The lifting carriage of a drum truck has two side plates; this plate joins them in front and takes the push of the brace on which the drum leans. Datum: the brace's axis, on this plate's front face.

- Side plates: inner faces 64 mm apart, front edges flush with the datum face, from 60 mm below to 445 above.
- Deck: lies across the top at 445 mm.
- Brace: a boss 32 mm across on the front. Its 20 mm stem can be screwed back past this plate. Push 1.8 kN rearward, up to 35 mm below the axis.
- Rib under the deck: 6 mm thick, on the front's midline from 270 to 445 mm. It presses back with up to 2.7 kN, mostly near its foot.
- Spring lug: on the back's midline, 383 to 402 mm up.
- A guide roller turns 18 mm behind the datum face.
- All joints are permanent.
- 1,500 a year, used in damp stores.

This is a flat strip, laser-cut and welded in, so its thickness and steel are what I have to settle.

At the brace, each side plate takes 900 N, 16 mm from the boss's edge. On a strip 64 mm high and 4 mm thick that is 14,400/171 = 84 MPa. A push 35 mm low adds 63 N·m, which I estimate at 140 MPa more.

The rib loads it too. Spread evenly, 2.7 kN over 175 mm is 15 N/mm; across the 64 mm span this bends the plate to about 93 MPa, and near the rib's foot I allow for double. At the boss S235 would be near its yield. S355 leaves about a third, so I keep 4 mm and take the stronger steel.

The plate is 64 mm wide and 499 long, from 54 mm below the brace's axis to the deck. One 22 mm hole lets the 20 mm stem pass when the brace is set back. The roller keeps 14 mm of room behind.

The model, in FreeCAD:

```python
"""Front plate. Y is up. The origin is on the brace's axis, midway through the thickness, so the datum face is at z = 2."""

import FreeCAD as App
import Part
from FreeCAD import Vector

THIN = 4
SIDE_GAP = 64
CARRIAGE_BOTTOM = 288
CARRIAGE_TOP = 793
BRACE_Z = 348
STEM_D = 20

low, high = CARRIAGE_BOTTOM + 6 - BRACE_Z, CARRIAGE_TOP - BRACE_Z

plate = Part.makeBox(SIDE_GAP, high - low, THIN, Vector(-SIDE_GAP / 2, low, -THIN / 2))
hole = Part.makeCylinder((STEM_D + 2) / 2, THIN + 2, Vector(0, 0, -THIN / 2 - 1))

result = plate.cut(hole)
Part.show(result)
```
